- Anchors the moving end of a cable loop on the middle plate of a cross table, so that no pull reaches the plugs.
- Datum: the plate's rear edge and its mid-thickness. The edge is 22 mm high.
- Two M4 threads in the edge, 5 mm above the datum and 18 mm apart.
- A nylon clamp for a 10 mm bundle is to sit 33 mm behind the edge, on an M4 screw, 5 mm to one side of the fixing screws' middle.
- The plate travels 52 mm each way. Fixed rails pass beneath, their tops 6 mm below the datum. The nearer one begins 10.8 mm from the fixing screws' middle, on the clamp's side.
- Three 4.8 mm cables; allow 20 N for a careless tug.
- 30 needed yearly.

An L-section does both jobs: one leg screws to the plate, the other holds the clamp. A 30 mm length sawn from aluminium angle needs only drilling and tapping in a jig, cheaper than folding or milling one.

The short leg is 15 mm high and the long one 40 mm, both 4 mm thick. The underside lies 5 mm below the plate's mid-thickness, so it passes 1 mm over the rails; that is tight, and the bracket must be fitted square. The clamp's M4 × 8 screw goes through 2.4 mm of clamp and 4 mm of leg, so it ends 1.6 mm under the bracket, 0.6 mm below the rails' tops. It clears only because it passes 3.8 mm beside the nearer rail.

A 20 N tug acts 29 mm from the inner face of the short leg. It makes 580 N mm on a 30 × 4 mm section, or 580 / 80 = 7 MPa. The same 4 mm gives the clamp's M4 screw nearly six threads, so no nut has to be held underneath.

The model, in build123d:

```python
"""Cable bracket. x runs back from the plate's rear edge; y runs up from the bracket's underside, 5 mm below the plate's mid-thickness; z runs along the edge from the fixing screws' middle toward the clamp's screw."""

import math
from typing import NamedTuple
from build123d import *

RIGHT = (1, 0, 0)
BACK = (0, 1, 0)
SIDES = (-1, 1)
BUTTON = "ISO7380"
COUNTERSUNK = "ISO10642"
PITCH = {1.6: 0.35, 2: 0.4, 2.5: 0.45, 3: 0.5, 4: 0.7, 5: 0.8, 6: 1, 8: 1.25}
CLEARANCE = {1.6: 1.8, 2: 2.4, 2.5: 2.9, 3: 3.4, 4: 4.5, 5: 5.5, 6: 6.6, 8: 9}
COUNTERBORE = {2: 4.4, 2.5: 5, 3: 6.5, 4: 8, 5: 10, 6: 11, 8: 15}
WASHER = {4: (4.3, 9, 0.8), 5: (5.3, 10, 1), 6: (6.4, 12, 1.6)}  # bore, outside, thickness
SLOT_LIP = 4.5


def frame(origin, z, x=None):
    """A place with its z along the given way."""
    return Location(Plane(origin=origin, x_dir=x, z_dir=z))


def seats(points, way, along=None):
    """Places of screw heads that look along way; along is the run of the slot under them."""
    return [frame(point, way, along) for point in points]


def each(frames, *places):
    """The same places in every one of the frames."""
    return [at * place for at in frames for place in places]


class Screws(NamedTuple):
    """A set of like screws. grip: from the head's seat to the start of the female thread; sunk: depth of the counterbore."""
    standard: str
    d: float
    length: float
    grip: float
    seats: list
    sunk: float = 0

    def on(self, *frames):
        """The set repeated in each of the frames."""
        return self._replace(seats=each(frames, *self.seats))

    def within(self, place):
        """The set as a piece that stands at place sees it."""
        return self.on(place.inverse())

    @property
    def size(self):
        return self.standard, self.d, self.length

    @property
    def washers(self):
        return each(self.seats, Pos(0, 0, -WASHER[self.d][2]))

    @property
    def nuts(self):
        return each(self.seats, Pos(0, 0, -self.grip))


CLAMP_T = 1.2
CLAMP_SCREW, SLOT_CLAMP_SCREW = [Screws(BUTTON, 4, length, 2 * CLAMP_T + lip, [Pos(0, 0, 2 * CLAMP_T)]) for length, lip in ((8, 0), (12, SLOT_LIP))]
CABLE_BRACKET_L = 30
CABLE_BRACKET_T = 4
CABLE_BRACKET_SECTION = [(0, 0), (40, 0), (40, CABLE_BRACKET_T), (CABLE_BRACKET_T, CABLE_BRACKET_T), (CABLE_BRACKET_T, 15), (0, 15)]
CABLE_BRACKET_SCREWS = Screws(BUTTON, 4, 10, CABLE_BRACKET_T, seats([(CABLE_BRACKET_T, 10, side * 9) for side in SIDES], RIGHT))
BRACKET_CLAMP = frame((33, CABLE_BRACKET_T, 5), BACK, RIGHT)


def outline(points):
    """A face through (x, y) or (x, y, corner radius)."""
    flat = [point[:2] for point in points]
    clockwise = sum((b[0] - a[0]) * (b[1] + a[1]) for a, b in zip(flat, flat[1:] + flat[:1])) > 0
    with BuildSketch(mode=Mode.PRIVATE) as face:
        Polygon(*(flat[::-1] if clockwise else flat), align=None)
        for x, y, radius in [point for point in points if len(point) == 3]:
            fillet(face.vertices().sort_by_distance((x, y, 0))[0], radius)
    return face.sketch


def prism(points, start, end, plane=Plane.XY, mode=Mode.ADD):
    """An outline on a plane, extruded from start to end along its normal."""
    extrude(plane.offset(start) * outline(points), amount=end - start, dir=plane.z_dir, mode=mode)


def rod(d, start, end, at=(Pos(),), mode=Mode.ADD):
    """A cylinder from start to end along the z of each place."""
    with Locations(*each(at, Pos(0, 0, (start + end) / 2))):
        Cylinder(d / 2, abs(end - start), mode=mode)


def bore(d, start, end, at=(Pos(),)):
    rod(d, start, end, at, Mode.SUBTRACT)


def clear(*sets):
    """Clearance holes, with counterbore or countersink, for sets of screws."""
    for screws in sets:
        bore(CLEARANCE[screws.d], 0, -screws.grip, screws.seats)
        if screws.sunk:
            bore(COUNTERBORE[screws.d], 0, screws.sunk, screws.seats)
        if screws.standard == COUNTERSUNK:
            with Locations(*screws.seats):
                Cone(screws.d / 2, 1.12 * screws.d, 0.62 * screws.d, align=(Align.CENTER, Align.CENTER, Align.MAX), mode=Mode.SUBTRACT)


def thread_depth(screws):
    """From the head's seat to the end of a blind thread, a pitch and a half past the screw's tip."""
    return screws.length + math.ceil(3 * PITCH[screws.d]) / 2


def tap(*sets, through=0):
    """Tapped holes for sets of screws: blind, with the drill's run-out, or through a wall of that thickness."""
    for screws in sets:
        pitch = PITCH[screws.d]
        end = screws.grip + through if through else thread_depth(screws)
        bore(screws.d, -screws.grip, -end, screws.seats)
        if not through:
            bore(screws.d - pitch, -end, -end - 2 * pitch, screws.seats)


with BuildPart() as bracket:
    prism(CABLE_BRACKET_SECTION, -CABLE_BRACKET_L / 2, CABLE_BRACKET_L / 2)
    clear(CABLE_BRACKET_SCREWS)
    tap(CLAMP_SCREW.on(BRACKET_CLAMP), through=CABLE_BRACKET_T)

result = bracket.part
```
